A hollow shaft carries everything that spins in a robot joint, at up to 3,000 rpm and about 1.4 N m. Positions are along its axis; + points to the gear.

- Wave generator: bore 14, from -3 to 4.5; pressed on.
- Lip seal: for a 15 shaft, -6.5 to -3.5.
- Ball bearings: bore 15, width 5, from -12 and from -36; pressed on. The rear one takes 100 N of thrust.
- Motor rotor: bore 17, from -30.5 to -13.5; bonded, slid on from the rear.
- Brake hub: bore 14, -42.3 to -37.5; pressed on from the rear.
- Encoder ring carrier: bore 13.5, capping the tail at -52; bonded.
- Through the middle runs a 10 mm tube that turns separately. A bush of 11 x 6 mm guides it at the tail.
- Humid surroundings, with gear grease at the front.
- 160 needed yearly.

Every part slides on from one end or the other, so the diameters must fall in steps from the middle outwards. The largest is a 19.96 mm collar, against which the rotor stops. Then come the rotor's 16.96 mm seat, the 15.01 mm bearing seats, the seal's 14.95 mm track, 14.03 mm for the brake hub, 14.01 mm for the wave generator, and 13.47 mm at the tail. Bonded seats are thus slightly under size and pressed ones slightly over.

The shaft is turned from stainless 303 in two set-ups. It cuts freely and won't rust under the seal. But 303 has only about 200 HB where a lip seal wants 45 HRC, and at 15.01 mm the seal's track would be scored by the front bearing, which is pressed on across it. So the stretch from -7 to -3 is turned to 14.85 mm, hard-chromed, and ground without spiral marks to 14.95 mm. That leaves 0.05 mm of chrome, at over 60 HRC, and the bearing passes it freely. A seal for a 15 shaft allows down to 14.89 mm (h11).

The 10.6 mm bore leaves 0.3 mm round the tube, and a counterbore of 11 mm, 6 mm deep, takes the bush. The wall behind the wave generator is 1.7 mm. At 1.4 N m its shear stress is only about 4 MPa, so the torque doesn't decide the size. The press fit asks far more: at 0.03 mm over the wave generator's bore, it would squeeze this thin wall to about 400 MPa, and 303 yields at about 240 MPa. So that seat is finished to 0.01 mm over the bore as measured, which is 14.01 mm for a bore of 14. That leaves about 135 MPa and still holds about 8 N m by friction. An error of 0.005 mm either way leaves at worst about 200 MPa, or 4 N m. The brake hub keeps its 0.03 mm, as its seat is knurled and only the crests give way. The shoulder at -31 locates the rear bearing.

The part in OpenSCAD (millimetres):

```openscad
// Large rotor shaft.

$fn = 96;

teeth = 7.5;
stator_length = 24;
stack = 16;
brake = 13;

WAVE_FROM = -3;
STACK_FRONT = -14;
ROTOR_PAST = 0.5;
REAR_WALL = 4;
BEARING_BORE = 15;
BEARING_WIDTH = 5;
FRONT_BEARING = -12;
SHAFT_BORE = 10.6;
SHAFT_END = 14;
SHAFT_TAIL = 13.5;
ROTOR_BORE = 17;
BRAKE_DISC = [-3.8, -1.2];
TUBE_BUSH = [11, 6];
SHORT_PILLAR = 4;
ENCODER_RING = [15, 29, 1.5];
SENSOR_HEIGHT = 0.9;
SENSOR_GAP = 0.4;

// The point at a distance from p towards q.
function towards(p, q, distance) =
    let (a = [p[0], p[1]], b = [q[0], q[1]])
    a + (b - a) * distance / norm(b - a);

// An outline whose corners with a third number are chamfered by that much.
function chamfered(points) =
    let (n = len(points))
    [for (i = [0 : n - 1])
        let (p = points[i], before = points[(i + n - 1) % n], after = points[(i + 1) % n])
        each len(p) > 2 ? [towards(p, before, p[2]), towards(p, after, p[2])] : [p]];

// Revolves an outline of [radius, z] about z.
module turn(points) {
    rotate_extrude() polygon(chamfered(points));
}

stack_rear = STACK_FRONT - stack;
winding_head = (stator_length - stack) / 2;
motor_floor = stack_rear - winding_head - 0.5;
// The front face of the rear bearing.
rear_bearing = stack_rear - ROTOR_PAST - 0.5;
housing_rear = motor_floor - REAR_WALL;
brake_rear = housing_rear - brake;

// Where the motor's encoder ring lies on its carrier.
reach = SENSOR_HEIGHT + SENSOR_GAP + ENCODER_RING[2];
ring_back = brake_rear - SHORT_PILLAR + reach;
tail = ring_back + 0.7;

// The ends of the brake hub's seat, whose knurl is not drawn.
low = housing_rear + BRAKE_DISC[0];
high = housing_rear + 1;

end = SHAFT_END / 2 + 0.015;
seat = BEARING_BORE / 2 + 0.005;
rotor = (ROTOR_BORE - 0.04) / 2;
thin = (SHAFT_TAIL - 0.03) / 2;
bush = TUBE_BUSH[0] / 2;
collar = STACK_FRONT + ROTOR_PAST;
nose = WAVE_FROM + teeth;

// the seal's track, as ground over its hard chrome, lets the front bearing pass
wave = SHAFT_END / 2 + 0.005;
track = BEARING_BORE / 2 - 0.025;
track_from = FRONT_BEARING + BEARING_WIDTH;

shaft_profile = [
    [bush, tail],
    [thin, tail, 0.3],
    [thin, low - 0.5],
    [end, low],
    [end, high],
    [seat, high, 0.25],
    [seat, rear_bearing],
    [rotor, rear_bearing, 0.3],
    [rotor, collar],
    [rotor + 1.5, collar],
    [rotor + 1.5, FRONT_BEARING - 0.5],
    [rotor, FRONT_BEARING - 0.5],
    [rotor, FRONT_BEARING],
    [seat, FRONT_BEARING],
    [seat, track_from - 0.3],
    [track, track_from],
    [track, WAVE_FROM, 0.25],
    [wave, WAVE_FROM],
    [wave, nose, 0.4],
    [SHAFT_BORE / 2, nose],
    [SHAFT_BORE / 2, tail + TUBE_BUSH[1]],
    [bush, tail + TUBE_BUSH[1]]
];

turn(shaft_profile);
```
